Behind a spinning carving blade, 140 mm across, a plate must hold the sleeve in which the blade's bearing unit slides, and carry the blade's guard. Take the blade's axis as centre, and measure depth backward from the blade's front face when it is set for 3.5 mm slices; it moves 3 mm back and 6.5 mm forward from there. The sliding unit is 39.94 mm across, and at its rearmost its nose is 12 mm deep. The sleeve bolts on behind with four M4 screws on a 48 mm circle. Two side cheeks of the head, 4 mm thick and 101.4 mm apart over their outsides, end at depth 17. The guard's side walls have inner faces 146.2 mm apart; its screws, M5 at 47 mm above the axis and M4 at 22 mm below, lie at depth 27. The underside of the guard's top is 71.5 mm above the axis. The meat presses the blade's rim with 20 N. Washed daily; 150 a year.

The guard comes off often, so its threads have to last, and loose nuts near food are unwelcome. I fold the plate from 5 mm stainless steel 304, thick enough to tap the M5 and M4 threads straight into its side flanges. The guard's screws are stainless too, and such a pair can seize, so their threads get food-grade grease each time the guard goes back on.

The face is 145.2 mm wide, which leaves 0.5 mm to the guard at each side, 1 mm in all. Folding can put this width out by 0.5 mm and the guard's by 0.3 mm, so at worst 0.2 mm is left and the guard still slides on. A face 146 mm wide would leave 0.2 mm in all, 0.6 mm less than folding can take up, and the guard would jam. The screws draw the guard's thin walls in. The face reaches from 44 mm below the axis to 69 mm above. Its front lies at depth 12, level with the bearing unit's nose at its rearmost. The 40.5 mm bore clears the unit by 0.28 mm all round, so only the sleeve guides it.

The flanges go back 24 mm. The bend takes the first 10 mm, and the screws at depth 27 sit on the flat beyond it. The head's cheeks are welded to the back.

The load is slight: 20 N at 70 mm radius is 1.4 N m.

CAD program (CadQuery, mm):

```python
"""Blade back plate."""

import cadquery as cq

CLEAR = {3: 3.4, 4: 4.5, 5: 5.5, 6: 6.6, 8: 9, 10: 11}
BACK_PLATE_W = 145.2
BACK_PLATE_FACE = -12
BACK_PLATE_T = 5
GUARD_TOP = 73
QUILL_D = 40

# (y, z) on both flanges
THUMB_SCREW = (47, -27)
GUARD_SCREW = (-22, -27)

u, w, top = BACK_PLATE_W / 2, BACK_PLATE_FACE, GUARD_TOP - 4
t = BACK_PLATE_T
bend = 2 * t  # outside radius; the inside radius is t

# Sheet with a flange folded down at each side
plate = (
    cq.Workplane("XZ", origin=(0, top - 10, 0))
    .moveTo(-u, -36)
    .lineTo(-u, w - bend)
    .tangentArcPoint((-u + bend, w), relative=False)
    .lineTo(u - bend, w)
    .tangentArcPoint((u, w - bend), relative=False)
    .lineTo(u, -36)
    .lineTo(u - t, -36)
    .lineTo(u - t, w - bend)
    .tangentArcPoint((u - bend, w - t), relative=False)
    .lineTo(-u + bend, w - t)
    .tangentArcPoint((-u + t, w - bend), relative=False)
    .lineTo(-u + t, -36)
    .close()
    .extrude(top - 10 + 34)
)

# The flat web runs past the flanges at both ends
web = (
    cq.Workplane("XY", origin=(0, 0, w))
    .moveTo(-u + bend, -44)
    .lineTo(u - bend, -44)
    .lineTo(u - bend, top)
    .lineTo(-u + bend, top)
    .close()
    .extrude(-t)
)
plate = plate.union(web)

# Quill and sleeve screws
face = cq.Workplane("XY", origin=(0, 0, w))
plate = plate.cut(face.circle((QUILL_D + 0.5) / 2).extrude(-14))
plate = plate.cut(face.polarArray(24, 45, 360, 4).circle(CLEAR[4] / 2).extrude(-14))

# Thumb screws and guard screws, through both flanges
side = cq.Workplane("YZ")
plate = plate.cut(side.pushPoints([THUMB_SCREW]).circle(5 / 2).extrude(BACK_PLATE_W, both=True))
plate = plate.cut(side.pushPoints([GUARD_SCREW]).circle(4 / 2).extrude(BACK_PLATE_W, both=True))

result = plate
```
